- Holds a small camera above a robot's gripper, so that the operator can see over the open fingers.
- Datum: the gripper's roll axis. The post stands on a flat face 33 mm above it, which has an M8 thread 8.5 mm deep.
- Camera: 0.33 kg, with an M8 thread 10 mm deep in a round foot 24 mm across. Its lens axis is 35 mm above that foot, and its middle is 45 mm ahead of it.
- View: the fingers, fully open, reach 143 mm above the roll axis. The lens axis must pass above them.
- The camera is turned by hand to aim it, then has to stay put.
- Load: bumps of 3 g; rain.
- 10 a year.

To look over fingers 143 mm high, the lens needs a post of at least 143 − 33 − 35 = 75 mm. I make it 84 mm, which puts the lens 152 mm above the roll axis.

The post is turned from 6061 bar, with an M8 stud at each end as part of it. There are no loose studs to work free, and the camera can be aimed by turning it before thread lock sets. Each stud is 8 mm long, which suits both threads. Its first 2 mm is necked to 6.2 mm, so that the post's 22 mm shoulder can seat fully.

That neck is the weakest section. At 3 g the camera pulls with 0.33 × 9.81 × 3 = 10 N, 119 mm up. The 1.2 N m bends the neck at about 50 MPa, which is low for this alloy. The stem can therefore be slimmer than its ends, at 14 mm. A collar 28 mm across lies below the camera.

The part in build123d (millimetres):

```python
"""Camera post. z runs up the post from its lower shoulder, which stands 33 mm above the gripper's roll axis."""

from build123d import *

CAMERA_POST = 84


def half_section(*corners):
    """A turned piece's section through (r, z) or (r, z, chamfer)."""
    points = []
    for a, b, c in zip(corners[-1:] + corners, corners, corners[1:] + corners[:1]):
        here = Vector(b[:2])
        points += [here + (Vector(n[:2]) - here).normalized() * b[2] for n in (a, c)] if len(b) > 2 else [here]
    with BuildSketch(Plane.XZ) as section:
        with BuildLine():
            Polyline(*points, close=True)
        make_face()
    return section.sketch


def camera_post(height, *waist):
    """A post with an M8 stud at each end."""
    with BuildPart() as post:
        revolve(half_section((0, -8), (4, -8, 0.8), (4, -2), (3.1, -2), (3.1, 0), (11, 0), *waist, (11, height), (3.1, height), (3.1, height + 2), (4, height + 2), (4, height + 8, 0.8), (0, height + 8)), Axis.Z)
    return post.part


result = camera_post(CAMERA_POST, (11, 8), (7, 16), (7, 44), (14, 56), (14, 74), (11, 80))
```
